This body links a robot's wrist to the nose in which its gripper rolls. Positions run along the roll axis from the wrist axis.

- Roll servo: 32 mm across, 92 mm long, face at 66; 16 mm pilot, four M3 threads on a 26 mm circle; side socket at 54, toward the camera.
- End cap: rubber, 35 mm across, from -32 to -28; it shuts the bore behind the servo.
- Slip ring: 42 mm across, from 76 to 94; its leads leave rearward at 18.5 mm radius and go to the camera.
- Nose: tube of 52 mm bore and 56 mm outside, from 64 on. A nut turns inside it from 98.
- Wrist hub: flat, 26 mm to one side; four M4 screws at ±14 mm, two 5 mm pins at ±20 along the axis, a 14 mm boss 3 mm high.
- Camera foot: flat, 26 mm above, with a hollow 27 mm wide from 17 to 60 for plug and wires; M4 screws at ±15, -6, and radial at 54, ±45°, on seats 33.2 mm from the roll axis.
- Loads: 70 Nm at the wrist, 14 Nm in roll.
- Outdoors; 40 a year.

Flat seats for hub and camera outside and round bores inside call for a block, so I mill it from 6061, 52 mm square.

An 8 mm wall from 66 to 74 separates servo and slip ring. The servo slides into a 35 mm bore behind it, and is screwed on from the front with sunk heads. The slip ring sits in a 42.1 mm bore in front, held by an M4 set screw.

A spigot fills the nose's bore and ends at 95, 3 mm short of the nut. Three M4 screws hold the nose at 70, where they enter the edge of the wall and find depth for their threads.

On the wrist side only 8.5 mm stand over the servo's bore. The pin holes are therefore 6.8 mm deep; the screws, off to the side, get 9.5. At 70 Nm each pin takes 70 / 0.04 = 1.75 kN, or 58 MPa on the 6 mm that it enters.

A drilled duct and a slot lead the slip ring's wires up to the camera. The two free sides are milled down to 3 mm over the bore, for weight.

The model, in CadQuery:

```python
"""Roll housing. Holds the roll servo and, in its spigot, the slip ring; the wrist hub is dowelled to its side, the gripper camera screwed to its top.
Z runs along the roll axis from the wrist axis; the top is +Y, and the hub's side -X."""

import math
import cadquery as cq

SERVO_PCD = 26
SERVO_PILOT = 16
SERVO_PORT = 12
PORT_HOLE = 10.4
ROLL_HALF = 26
ROLL_REAR = -32
ROLL_WALL = 66
ROLL_FRONT = 74
ROLL_SEAT = 52
SLIP_RING_AT = 76
SLIP_RING = (20, 42, 18)
ROLL_SPIGOT, ROLL_SCREW_AT = (64, 95), 70
WRIST_HUB_SCREWS, WRIST_HUB_DOWELS = [(x, y) for x in (-14, 14) for y in (-14, 14)], [(0, -20), (0, 20)]
STATOR_LEAD_R = 18.5
LEAD_HOLE = 4.5
GRIP_CAMERA_SCREWS = [(s * 15, -6) for s in (1, -1)]
ROLL_CORNER = 5
ROLL_PORT_Z = ROLL_WALL - SERVO_PORT
FOOT_ROOM_Z = 38.5
FOOT_EAR_ANGLES = (45, 135)
ROLL_CORNER_R = (2 * ROLL_HALF - ROLL_CORNER) / math.sqrt(2)
STATOR_LEAD_ANGLE = 57
PITCH = {3: 0.5, 4: 0.7, 5: 0.8, 6: 1, 8: 1.25, 12: 1, 16: 1, 40: 1, 42: 1.5}
CLEARANCE = {3: 3.4, 4: 4.5, 5: 5.5, 6: 6.6, 8: 9}
COUNTERBORE = {3: 6.2, 4: 7.8, 5: 9.5, 6: 11}
PRESS = 0.03


def at_x(x):
    return cq.Plane.named("YZ", (x, 0, 0))


def at_y(y):
    return cq.Plane.named("XZ", (0, y, 0))


def at_z(z):
    return cq.Plane.named("XY", (0, 0, z))


def polar(r, angle):
    return r * math.cos(math.radians(angle)), r * math.sin(math.radians(angle))


def ring(count, pcd, start=0):
    """Spots on a bolt circle."""
    return [polar(pcd / 2, start + 360 * k / count) for k in range(count)]


def holes(plane, spots, d, depth):
    """Round holes from a plane; a positive depth runs along the plane's normal."""
    return cq.Workplane(plane).pushPoints(spots).circle(d / 2).extrude(depth)


def hole(plane, d, depth, spot=(0, 0)):
    return holes(plane, [spot], d, depth)


def tapped(plane, spots, size, depth):
    """Blind threads, with the tap drill three pitches deeper."""
    drill = holes(plane, spots, size - PITCH[size], depth + 3 * PITCH[size])
    return holes(plane, spots, size, depth).union(drill)


def radial(angle, r, z):
    """The plane that touches a round piece at that angle and height; holes run inward from it with a positive depth."""
    return cq.Plane(origin=(*polar(r, angle), z), xDir=(0, 0, 1), normal=(*polar(-1, angle), 0))


ROLL_SCREW_ANGLES = (90, 180, 270)
STATOR_LEAD, STATOR_SCREW_Z = polar(STATOR_LEAD_R, STATOR_LEAD_ANGLE), SLIP_RING_AT + SLIP_RING[2] / 2

shoulder, end = ROLL_SPIGOT
relief = (
    cq.Workplane(at_z(ROLL_REAR))
    .polyline([(20.5, ROLL_HALF), (20.5, -10.5), (10.5, -20.5), (-ROLL_HALF, -20.5), (-ROLL_HALF, -ROLL_HALF), (ROLL_HALF, -ROLL_HALF), (ROLL_HALF, ROLL_HALF)])
    .close()
    .extrude(76)
)
spigot = cq.Workplane(at_z(shoulder)).circle((ROLL_SEAT - 0.04) / 2).extrude(end - shoulder)

housing = (
    cq.Workplane(at_z(ROLL_REAR))
    .rect(2 * ROLL_HALF, 2 * ROLL_HALF)
    .extrude(shoulder - ROLL_REAR)
    .edges("|Z")
    .chamfer(ROLL_CORNER)
    .cut(relief)
    .union(spigot)
    .cut(hole(at_z(ROLL_REAR), 35, ROLL_WALL - ROLL_REAR))
    .cut(hole(at_z(end), SLIP_RING[1] + 0.1, SLIP_RING_AT - end))
    .cut(hole(at_z(end), 36, ROLL_FRONT - end))
    .cut(hole(at_z(ROLL_FRONT), SERVO_PILOT + 0.1, ROLL_WALL - ROLL_FRONT))
    .cut(holes(at_z(ROLL_FRONT), ring(4, SERVO_PCD, 45), CLEARANCE[3], ROLL_WALL - ROLL_FRONT))
    .cut(holes(at_z(ROLL_FRONT), ring(4, SERVO_PCD, 45), COUNTERBORE[3], -3.5))
)

for angle in ROLL_SCREW_ANGLES:
    housing = housing.cut(tapped(radial(angle, ROLL_HALF, ROLL_SCREW_AT), [(0, 0)], 4, 9.5))
for angle in FOOT_EAR_ANGLES:
    housing = housing.cut(tapped(radial(angle, ROLL_CORNER_R, ROLL_PORT_Z), [(0, 0)], 4, 9.5))

# the slip ring's leads rise through it into the camera's foot
lead_slot = (
    cq.Workplane(at_y(ROLL_HALF))
    .center(STATOR_LEAD[0], FOOT_ROOM_Z + 3)
    .slot2D(18, 6.5, 90)
    .extrude(ROLL_HALF - STATOR_LEAD[1] + LEAD_HOLE / 2)
)

result = (
    housing
    .cut(hole(at_x(-ROLL_HALF), 14, 3.5))
    .cut(tapped(at_x(-ROLL_HALF), WRIST_HUB_SCREWS, 4, 9.5))
    .cut(holes(at_x(-ROLL_HALF), WRIST_HUB_DOWELS, 5 - PRESS, 6.8))
    .cut(tapped(at_y(ROLL_HALF), GRIP_CAMERA_SCREWS, 4, 9.5))
    .cut(hole(radial(90, ROLL_HALF, ROLL_PORT_Z), PORT_HOLE, 12))
    .cut(hole(radial(0, ROLL_HALF, STATOR_SCREW_Z), 4, 6))
    .cut(hole(at_z(SLIP_RING_AT), LEAD_HOLE, FOOT_ROOM_Z - SLIP_RING_AT, STATOR_LEAD))
    .cut(lead_slot)
)
```
